An aircraft engine hangs behind its firewall on a steel tube mount. This part is the mount's rear end, between the tubes and the engine's rubber isolators.

Datum: the mount's axis.
- Four isolators, 44 mm across with M10 threads, stand on a 300 mm circle at 45° to the vertical. They bear on the rear face.
- Eight 20 mm steel tubes are welded to the front face in pairs, above, below, left and right. Each pair is centred 150 mm out, its tubes 22 mm either side of the middle.
- The engine's looms and fuel hoses pass through the middle.

At ultimate load each isolator pushes or pulls along the axis with up to 4.2 kN. The bay is hot and oily. Twelve a year.

The isolators sit between the tube pairs, about 95 mm from the nearest tube, so the load bends the part out of its plane. A closed hoop of flat plate joins all eight tubes, and one laser cut makes it. S355 welds to the tubes without trouble.

The hoop is 350 mm outside and 256 mm inside. That band is 47 mm wide, just enough to seat a 44 mm isolator fully, and leaves the middle open for looms and hoses.

Thickness comes from bending. Between tube pairs the span is about 190 mm, so 4.2 kN gives 100 N·m with clamped ends and 200 with free ones. Less the 11 mm bolt hole, a 10 mm plate has 600 mm³, so stress lies between about 170 and 330 MPa. That is under the steel's 355. An 8 mm plate could reach 520 and bend.

The real end fixing lies somewhere between, so a load test should confirm it.

CAD program (build123d, mm):

```python
"""Mount ring."""

import math
from build123d import *

MOUNT_R = 150
RING_T = 10
X = Vector(1, 0, 0)
CUT = Mode.SUBTRACT


def discs(d, centres, mode=Mode.ADD):
    with Locations(*centres):
        Circle(d / 2, mode=mode)


def holes(d, centres):
    discs(d, centres, CUT)


def plate(sketch, thickness):
    """A flat piece: the sketch on the YZ plane, extruded to both sides."""
    with BuildPart() as piece:
        extrude(Plane.YZ.offset(-thickness / 2) * sketch.sketch, thickness, dir=X)
    return piece.part


def polar(radius, count, first=0):
    return [(radius * math.cos(a), radius * math.sin(a)) for a in (math.radians(first + 360 * k / count) for k in range(count))]


ISOLATORS = polar(MOUNT_R, 4, 45)

with BuildSketch() as hoop:
    Circle(MOUNT_R + 25)
    Circle(MOUNT_R - 22, mode=CUT)
    holes(11, ISOLATORS)

result = plate(hoop, RING_T)
```
